- A coloured cover that gives a plain wooden upper arm the look of a muscular one. It is seen from the side.
- Datum: the shoulder axis, with distances along the arm toward the elbow.
- The arm is a stick 12 mm wide that runs from −25 to 125 mm. The cover lies flat on its outer face.
- Three 6 mm dowels come through that face. Those at 0 and 100 mm turn relative to the arm. The one at 50 mm is fixed in it.
- A fourth 6 mm dowel, fixed in the forearms, crosses below the arm. It swings about the elbow at a radius of 26.5 mm, between 82 and 117 mm along the arm, and is about 20 mm below the arm's axis at both ends of its swing.
- The forearm swings past the elbow 0.8 mm outside the arm's face, so the cover must fit in that gap.
- It carries no load beyond pupils' fingers.
- Indoors; 2,000 a year.

The 0.8 mm gap decides the thickness. Card of 0.5 mm leaves 0.3 mm for the forearm to pass.

The holes follow the dowels: 6.4 mm at 0 and 100 mm, where they turn, and 6.1 mm at 50 mm, where the fixed dowel locates the cover and can be glued to it. With three dowels through it, the card cannot twist on the stick.

The outline, about 145 by 62 mm, is free except below the elbow, where the forearms' dowel swings past its lower edge with about 6 mm to spare. It rises 44 mm above the axis at the shoulder, as a bulging muscle, and narrows along the arm, where it still hides both edges of the stick. It stops about 9 mm short of the stick's end. The piece is flat, with mostly rounded corners, so one stroke of a steel-rule die cuts outline and holes together and keeps the holes in line with the jig-drilled wood.

The model, in build123d:

```python
"""Far skin. Its outer face is at z = 0, and the face that lies on the arm is at z = CARD."""

from math import acos, dist, radians, tan
from build123d import *

GLUE_HOLE = 6.1  # a fixed dowel slides in by hand and is glued
RUN_HOLE = 6.4
CARD = 0.5
TAB_FOLD, TAB_OVERRUN, FOLD_OVERRUN = 20, 1, 4  # a crease runs out past its ends; less so on a short tab
STICK_HOLES = (25, 75, 125)
CROSS_AT, ELBOW_AT = STICK_HOLES[1] - STICK_HOLES[0], STICK_HOLES[2] - STICK_HOLES[0]
ARM_HOLES = [(0, 0, RUN_HOLE), (CROSS_AT, 0, GLUE_HOLE), (ELBOW_AT, 0, RUN_HOLE)]
FAR_SKIN = [
    (-19, 32.5), (-15, 39, 15), (-10.5, 42.5, 14), (-4, 44.5, 20), (3.5, 44.5, 14), (8, 43, 7), (10.5, 40.5, 6), (11.5, 37.5, 9),
    (11.5, 28, 20), (12.5, 23, 15), (15, 18.5, 6), (21.5, 16, 20), (36.5, 14.5, 65), (67, 18, 150), (82, 18.5, 120), (99.5, 17, 95),
    (110, 15, 7), (113.5, 11, 14), (116, 4.5, 20), (116.5, -2, 13), (115, -7, 9), (112.5, -10, 6), (108, -11.5, 14),
    (102.5, -11.5, 20), (96, -10), (93, -12, 7), (83.5, -10, 25), (77, -11), (70, -14, 12), (64.5, -11.5), (50.5, -13.5),
    (46.5, -17, 13), (8.5, -18, 90), (-8, -15.5, 55), (-19, -11.5, 15), (-23.5, -7.5, 20), (-26.5, -3, 13), (-28.5, 6.5, 20),
    (-26, 18.5, 45),
]
FAR_SKIN_CARD = FAR_SKIN, ARM_HOLES, []


def outline(corners):
    """The face inside a list of corners, rounded where a corner has a radius."""
    points = [Vector(corner[:2]) for corner in corners]
    with BuildSketch(mode=Mode.PRIVATE) as sketch:
        with BuildLine():
            ends = []
            for k, (corner, point) in enumerate(zip(corners, points)):
                back, on = ((points[n % len(points)] - point).normalized() for n in (k - 1, k + 1))
                radius, half = sum(corner[2:]), acos(back.dot(on)) / 2
                ends.append((point + back * radius / tan(half), point + on * radius / tan(half)))
                if radius:
                    TangentArc(*ends[-1], tangent=-back)
            for (_, start), (end, _) in zip(ends, ends[1:] + ends[:1]):
                Line(start, end)
        make_face()
    return sketch.face()


def fold_frame(a, b, angle, radius, thickness):
    """A fold's line, the width of card that bends, and its axis beside that line."""
    line = Plane((*a, 0), x_dir=Vector(b) - Vector(a), z_dir=(0, 0, 1)).location
    width = radians(abs(angle)) * (radius + thickness / 2)
    return line, width, line * Pos(0, -width / 2, thickness + radius if angle > 0 else -radius)


def flap(a, b, angle, radius, thickness=CARD):
    """The move that takes a flap from the flat to where it lies when folded."""
    line, width, axis = fold_frame(a, b, angle, radius, thickness)
    return axis * Rot(angle, 0, 0) * axis.inverse() * line * Pos(0, -width, 0) * line.inverse()


def folded(sheet, a, b, angle, radius, thickness=CARD):
    """The three parts of a card after one more fold: what stays, the bend and the flap."""
    line, width, axis = fold_frame(a, b, angle, radius, thickness)
    overrun = TAB_OVERRUN if dist(a, b) < TAB_FOLD else FOLD_OVERRUN
    zone = Solid.make_box(dist(a, b) + 2 * overrun, width, 3 * CARD, Plane(line * Pos(-overrun, -width / 2, -CARD)))
    stays, moves = sorted(sheet.cut(zone).solids(), key=lambda part: part.distance_to((line * Pos(dist(a, b) / 2, -width, 0)).position))
    root = stays.faces().filter_by(Plane(line * Pos(0, -width / 2, 0) * Rot(90, 0, 0))).sort_by_distance((line * Pos(dist(a, b) / 2, 0, 0)).position)[0]
    bend = Solid.revolve(root, abs(angle), Axis(axis.position, Plane(axis).x_dir * angle))
    return stays, bend, moves.moved(flap(a, b, angle, radius, thickness))


def card(corners, holes, folds, thickness=CARD):
    with BuildPart() as piece:
        with BuildSketch():
            add(outline(corners))
            for x, y, d in holes:
                with Locations((x, y)):
                    Circle(d / 2, mode=Mode.SUBTRACT)
        extrude(amount=thickness, dir=(0, 0, 1))
        for fold in folds:
            stays, bend, moved = folded(piece.part, *fold)
            add(stays, mode=Mode.REPLACE)
            add([bend, moved])
    return piece.part


result = card(*FAR_SKIN_CARD)
```
